At each end of a transformer's oil tank, something must stop the lower tank from bulging. Please design that stiffener; we use 400 a year.

The tank end is a flat plate 6.35 thick and 520 wide over the tub's corners. Measured from the top of the tank floor:

- Two stiffening bars run along the inside of the long sides. Their ends meet the inner face of the end plate between 103.65 and 141.75, and they take the stiffener's end reactions.
- A finned wall starts on the outer face at 166.65. Its fins overhang by 330.
- Inside, the core's clamps stop 8.65 short of the end plate at this height.

At the highest pressure, a mean of 0.4 bar, the stiffener carries half the wall above and half the tub below, some 540 of height: 0.04 x 540 = 22 N/mm outward, along the full width. It sits outdoors, in rain, at -25 to 40 °C.

With only 8.65 free between the clamps and the end plate, a useful bar cannot go inside. I put it outside, under the overhanging fins.

It is a plain length of S235 flat bar, 38.1 high, 19.05 deep and 520 long, sawn square. The height equals that of the inner bars, so their ends meet it squarely through the plate and the four bars work as a ring. The length reaches both corners of the tub.

Taken as a beam on two supports, the bar sees 22 x 520²/8 = 744 N m. Alone it would be stressed to 744,000 / (38.1 x 19.05²/6) = 323 MPa, above the yield of 225 for S235 of this thickness. Welded along the end plate, the two bend as one section 25.4 deep, and the stress falls to 744,000 / (38.1 x 25.4²/6) = 182 MPa. Mild steel suits that weld, and the bar is painted with the tank. It needs no holes or other machining.

The model, in build123d:

```python
"""End belt: the stiffener outside the tub, in line with the inner bars' ends, since the core's clamps fill the tub's length.

Its underside lies on z = 0, which is 103.65 above the top of the tank floor; its depth is along x and its length along y.
"""

from build123d import *

TANK_W = 520
BELT_H = 38.1
END_BELT = (19.05, TANK_W, BELT_H)


def plate(length, width, thickness, holes=(), corner=0):
    """A flat piece on z = 0, with holes as (x, y, diameter)."""
    with BuildPart() as piece:
        with BuildSketch() as blank:
            Rectangle(length, width)
            if corner:
                fillet(blank.vertices(), corner)
            for x, y, diameter in holes:
                with Locations((x, y)):
                    Circle(diameter / 2, mode=Mode.SUBTRACT)
        extrude(amount=thickness)
    return piece.part


result = plate(*END_BELT)
```
